- Needed: 40,000 a year, two for each tube union.
- Purpose: screws into a port by finger and thumb, grips a 1.59 mm tube that passes through it, and seals around it. No separate ferrule is allowed.
- Port, measured from its mouth along the axis: 10-32 UNF thread, right hand, 4.83 × 0.794 mm, minor diameter 4.04 mm, to 5 mm deep; 40° included cone from 4.04 mm down to 1.65 mm at 8.3 mm; 1.65 mm pilot to a floor at 10.8 mm.
- The tube slides in freely and bottoms on that floor before tightening.
- Liquid at 350 bar pushes the tube outward with 69.5 N.
- Finger torque: 0.45 N m at most, within one turn past contact.
- Space outside the port: 16 mm along the axis, within a 15 mm turning circle.
- Water, alcohols and acetonitrile at 4 to 100 °C; autoclaving at 121 °C; no metal.

With no ferrule allowed, the nose itself has to close on the tube. I make it 26° included, more slender than the seat, so its 2.2 mm tip touches first. The 1.63 mm bore leaves a lip 0.285 mm thick. At 225° past contact I work out 93 N of grip, assuming friction of 0.25. Heat or a slippery tube can take that below 69.5 N, so it needs a pull test.

PEEK carries the torque: 42 MPa of shear at the thread root, about three quarters of yield at room temperature. A paddle 12.2 mm wide lets fingers push instead of relying on friction, and it sweeps 12.3 mm.

Turning would waste most of the rod, so the piece is injection moulded, opening across the bore, square to the paddle's broad faces. An unsplit insert keeps parting lines off the nose. Behind the straight 1.5 mm lip the bore widens by 0.5° a side, so the core pin draws out.

The model, in CadQuery:

```python
"""Fitting. Axis along X, origin at the nose's tip, paddle toward +X."""

from math import radians, tan
import cadquery as cq

thread_d = 4.83
port_thread_l = 5  # the seat starts where the thread ends
port_minor_d = 4.04
seat_angle = 40  # included
paddle_l, paddle_w = 8.8, 12.2
paddle_t = 5.2
paddle_side_r, paddle_end_r, paddle_root_r = 2, 0.7, 0.15
paddle_draft = 1
grain_lines, grain_pitch = 35, 0.22
grain_w, grain_depth = 0.18, 0.02
oval_l, oval_w, oval_depth = 6.6, 7.5, 0.15  # sunken field
shank_showing = 4.5
neck_d, neck_l, neck_r = 4.3, 0.5, 0.4
nose_angle = 26  # included; more slender than the seat, so that the lip closes first
nose_l = 3.2  # keeps the thread short of the end of the port's
tip_d = 2.2
lip_bore_d, lip_bore_l = 1.63, 1.5  # straight where it grips; pin-gauged, 1.615 go and 1.65 no-go
bore_draft = 0.5  # widens toward the paddle
lead_in = 0.5


def slope(included):
    """Gain in diameter a millimetre along a cone."""
    return 2 * tan(radians(included / 2))


def seat_depth(d):
    """Depth from the port's mouth at which the seat is d across."""
    return port_thread_l + (port_minor_d - d) / slope(seat_angle)


tip_depth = seat_depth(tip_d)
nose_d = tip_d + nose_l * slope(nose_angle)
thread_start = nose_l + (thread_d - nose_d) / 2
paddle_start = tip_depth + shank_showing
thread_end = paddle_start - neck_l - (thread_d - neck_d) / slope(120)
paddle_mid = paddle_start + paddle_l / 2
fitting_l = paddle_start + paddle_l
bore_end_d = lip_bore_d + (fitting_l - lead_in - lip_bore_l) * slope(2 * bore_draft)


def turned(steps):
    """A round solid about X, from (x, diameter) steps in rising x."""
    points = [(steps[0][0], 0), *[(x, d / 2) for x, d in steps], (steps[-1][0], 0)]
    return cq.Workplane("XY").polyline(points).close().revolve(360, (0, 0, 0), (1, 0, 0))


def bore_room():
    """The tube's way through a fitting: lip, drafted bore and lead-in."""
    return turned([(0, lip_bore_d), (lip_bore_l, lip_bore_d), (fitting_l - lead_in, bore_end_d),
                   (fitting_l, bore_end_d + 2 * lead_in)])


bored = True

# Upper half of the paddle, drafted from the parting line, with its grip lines and oval field
paddle = (
    cq.Workplane("XY", origin=(paddle_mid, 0, 0))
    .rect(paddle_l, paddle_w)
    .extrude(paddle_t / 2, taper=paddle_draft)
    .faces(">Z").edges("|X").fillet(paddle_side_r)
    .faces(">X").edges("not <Z").fillet(paddle_end_r)
    .faces("<X").edges("not <Z").fillet(paddle_root_r)
)
grain_line = (
    cq.Workplane("XZ")
    .polyline([(-grain_w / 2, 0), (0, -grain_depth), (grain_w / 2, 0)])
    .close()
    .extrude(paddle_w / 2, both=True)
)
grain = (
    cq.Workplane("XY", origin=(paddle_mid - (paddle_end_r - paddle_root_r) / 2, 0, paddle_t / 2))
    .rarray(grain_pitch, 1, grain_lines, 1)
    .eachpoint(grain_line.val(), useLocalCoordinates=True)
)
oval = (
    cq.Workplane("XY", origin=(paddle_mid, 0, paddle_t / 2))
    .ellipse(oval_l / 2, oval_w / 2)
    .extrude(-oval_depth)
)
paddle = paddle.cut(grain).cut(oval).mirror("XY", union=True)

# Nose, 10-32 shank, and the neck with its blend into the paddle
blend = (paddle_start + paddle_t / 2 * tan(radians(paddle_draft)) - neck_r, neck_d / 2)
shank = (
    cq.Workplane("XY")
    .moveTo(0, 0)
    .lineTo(0, tip_d / 2)
    .lineTo(nose_l, nose_d / 2)
    .lineTo(thread_start, thread_d / 2)
    .lineTo(thread_end, thread_d / 2)
    .lineTo(paddle_start - neck_l, neck_d / 2)
    .lineTo(*blend)
    .tangentArcPoint((neck_r, neck_r), relative=True)
    .lineTo(paddle_mid, neck_d / 2)
    .lineTo(paddle_mid, 0)
    .close()
    .revolve(360, (0, 0, 0), (1, 0, 0))
)
fitting = paddle.union(shank)
if bored:
    fitting = fitting.cut(bore_room())

result = fitting
```
